This is the bed of a linear slide, 402 mm between two end plates; measure x from its centreline and z from its underside. It carries two 12 mm wide, 400 mm long rails at x = ±30.5 with their undersides at z = 14.5, each held by 16 M3 screws at 25 mm pitch, the first 6 mm from one end of the bed, that reach 4.5 mm below the rail, while a nut flange with a 26.5 mm wide flat at z = 15 runs along the middle; each plate brings M5 screws at (±40, 6.5), M6 at (±13, 9) and 4 mm dowels at (±20.5, 4), and passes on 2,260 N of thrust acting at z = 35. Customers bolt it down with M5 in two rows 60 mm apart and add switches on M4 slot nuts at the sides, both at any place along it, and 1,200 are needed a year.

Fixings at any place along the length call for continuous slots, and 1,200 bases use about 480 m of section a year. That suits a 6063-T6 extrusion, 100 x 15 mm.

The die forms slots with 6.2 mm mouths underneath and in both sides. It also forms the 4.2 and 5 mm cores for the end screws, so these need only tapping, 18 mm deep. A channel 1.3 mm deep clears the nut flange.

Extruded faces are not true enough to align rails. Both seats are therefore milled 0.5 mm deep, together with a shoulder 1.7 mm high on the same side of each. Pushing the rails against the shoulders sets them parallel.

The slots underneath stop 5 mm below the seats. The M3 screws get 4.5 mm of that and end 0.5 mm short of the slot. Dowel holes are 3.98 mm, for a press fit.

CAD program (FreeCAD, mm):

```python
"""Base."""

from math import radians, tan

import FreeCAD as App
import Part
from FreeCAD import Vector

TAP_DRILL = {3: 2.5, 4: 3.3, 5: 4.2, 6: 5.0}
DRILL_POINT = 140
MOUTH = 0.2  # countersink of a tapped hole, beyond its thread
EDGE = 0.3  # broken edges
WIDTH = 100
LENGTH = 402  # between the plates
BASE_H = 15
BASE_CORNER_R = 1
SLOT_R = 0.5
CHANNEL_W, CHANNEL_DEPTH = 31, 1.3  # with sides at 45 degrees; the nut's flange runs over it
CHANNEL_Z = BASE_H - CHANNEL_DEPTH
TOP_SLOT = (8.2, 2, 14, 11)  # mouth, lip, inner width, depth
SIDE_SLOT = (6.2, 1.5, 11, 5.5)  # takes drop-in slot 6 hammer nuts, M4, for sensors
FOOT_SLOT, FOOT_SLOT_X = (6.2, 2, 11, 9.5), 30  # takes drop-in slot 6 T-nuts, under each rail
VOID_X, VOID_Z, VOID_W, VOID_H, VOID_R = 20.5, 10.5, 4, 4.5, 1.5
SCORE_X, SCORE_W, SCORE_DEPTH = 11, 0.7, 0.35  # fine grooves along the channel
SEAT_W, SEAT_DEPTH = 12.6, 0.5  # milled seats of the rails
SEAT_Z = BASE_H - SEAT_DEPTH
SHOULDER_W, SHOULDER_H, SHOULDER_STOCK = 2, 1.7, 0.4  # left of each seat and milled with it: the reference edge of an MGN12 rail
OUTER_CORE = (40, 6.5)  # x and z of the M5 pair, tightened to 5.5 N m
INNER_CORE = (13, 9)  # the M6 pair, tightened to 9 N m
CORES = {size: [(side * x, z) for side in (-1, 1)] for size, (x, z) in ((5, OUTER_CORE), (6, INNER_CORE))}
CORE_THREAD = 18
DOWEL_X, DOWEL_Z = 20.5, 4
DOWELS = [(side * DOWEL_X, DOWEL_Z) for side in (-1, 1)]
DOWEL_D = 4
DOWEL_SUNK = 8
DOWEL_PRESS = 0.02
RAIL_X = 30.5
RAIL_W = 12
RAIL_L = 400
RAIL_PITCH, RAIL_HOLES, RAIL_FIRST = 25, 16, 5
RAIL_Y = (LENGTH - RAIL_L) / 2
RAIL_HOLE_Y = [RAIL_FIRST + k * RAIL_PITCH for k in range(RAIL_HOLES)]


def point_length(d):
    """Length of a drill's cone."""
    return d / 2 / tan(radians(DRILL_POINT / 2))


def tapped_hole(size, thread):
    """The room of a tapped hole below z = 0: countersink and thread."""
    r = size / 2
    mouth = Part.makeCone(r, r + MOUTH, MOUTH, Vector(0, 0, -MOUTH))
    return mouth.fuse(Part.makeCylinder(r, thread - MOUTH, Vector(0, 0, -thread)))


def dowel_hole():
    """The room of a blind, reamed hole below z = 0; the dowel stops on its cone."""
    r = (DOWEL_D - DOWEL_PRESS) / 2
    point = point_length(2 * r)
    mouth = Part.makeCone(r, r + EDGE, EDGE, Vector(0, 0, -EDGE))
    bore = Part.makeCylinder(r, DOWEL_SUNK - EDGE, Vector(0, 0, -DOWEL_SUNK))
    tip = Part.makeCone(0, r, point, Vector(0, 0, -DOWEL_SUNK - point))
    return mouth.multiFuse([bore, tip])


def rounded_bar(x, z, w, h, r):
    """A bar from end to end, centred on x and z, with rounded long edges."""
    bar = Part.makeBox(w, LENGTH, h, Vector(x - w / 2, 0, z - h / 2))
    return bar.makeFillet(r, [e for e in bar.Edges if abs(e.Length - LENGTH) < 1e-6])


def prism(points):
    """A bar from end to end with corners at points (x, z)."""
    corners = [Vector(x, 0, z) for x, z in points]
    return Part.Face(Part.makePolygon(corners + corners[:1])).extrude(Vector(0, LENGTH, 0))


def t_slot(mouth, lip, inner, depth, x=0, z=0, angle=0):
    """A T-slot that opens at x and z and goes in along +z, turned by angle about y."""
    slot = rounded_bar(0, (lip + depth) / 2, inner, depth - lip, SLOT_R)
    slot = slot.fuse(Part.makeBox(mouth, LENGTH, 2 * lip + 1, Vector(-mouth / 2, 0, -lip - 0.5)))
    place = App.Placement(Vector(x, 0, z), App.Rotation(Vector(0, 1, 0), angle))
    return slot.transformed(place.toMatrix())


def base_profile():
    """The base as extruded, before milling and drilling."""
    body = rounded_bar(0, BASE_H / 2, WIDTH, BASE_H, BASE_CORNER_R)
    body = body.multiFuse([
        rounded_bar(side * RAIL_X - RAIL_W / 2 + (SHOULDER_STOCK - SHOULDER_W) / 2, SEAT_Z,
                    SHOULDER_W + SHOULDER_STOCK, 2 * SHOULDER_H, SLOT_R)
        for side in (-1, 1)
    ])
    top, floor = CHANNEL_W / 2, CHANNEL_W / 2 - CHANNEL_DEPTH
    body = body.cut(prism([(-top, BASE_H), (-floor, CHANNEL_Z), (floor, CHANNEL_Z), (top, BASE_H)]))
    rooms = [t_slot(*TOP_SLOT, z=CHANNEL_Z, angle=180)]
    for side in (-1, 1):
        rooms.append(t_slot(*SIDE_SLOT, x=side * WIDTH / 2, z=BASE_H / 2, angle=-side * 90))
        rooms.append(t_slot(*FOOT_SLOT, x=side * FOOT_SLOT_X))
        rooms.append(rounded_bar(side * VOID_X, VOID_Z, VOID_W, VOID_H, VOID_R))
    for size, cores in CORES.items():
        for x, z in cores:
            rooms.append(Part.makeCylinder(TAP_DRILL[size] / 2, LENGTH, Vector(x, 0, z), Vector(0, 1, 0)))
    for x in (-SCORE_X, SCORE_X):
        rooms.append(prism([(x - SCORE_W / 2, CHANNEL_Z), (x, CHANNEL_Z - SCORE_DEPTH), (x + SCORE_W / 2, CHANNEL_Z)]))
    return body.cut(rooms).removeSplitter()


def base_ends(points):
    """The places of points (x, z) on both ends of the base, each pointing outward."""
    return [
        App.Placement(Vector(x, y, z), App.Rotation(Vector(1, 0, 0), angle))
        for y, angle in ((0, 90), (LENGTH, -90))
        for x, z in points
    ]


base = base_profile()
base = base.cut([
    Part.makeBox(SEAT_W, LENGTH, SHOULDER_H, Vector(side * RAIL_X - RAIL_W / 2, 0, SEAT_Z)) for side in (-1, 1)
])

rail_hole = tapped_hole(3, SEAT_Z - FOOT_SLOT[3])
holes = [rail_hole.translated(Vector(side * RAIL_X, RAIL_Y + y, SEAT_Z)) for side in (-1, 1) for y in RAIL_HOLE_Y]
for size, cores in CORES.items():
    holes += [tapped_hole(size, CORE_THREAD).transformed(place.toMatrix()) for place in base_ends(cores)]
holes += [dowel_hole().transformed(place.toMatrix()) for place in base_ends(DOWELS)]

result = base.cut(holes).removeSplitter()
Part.show(result)
```
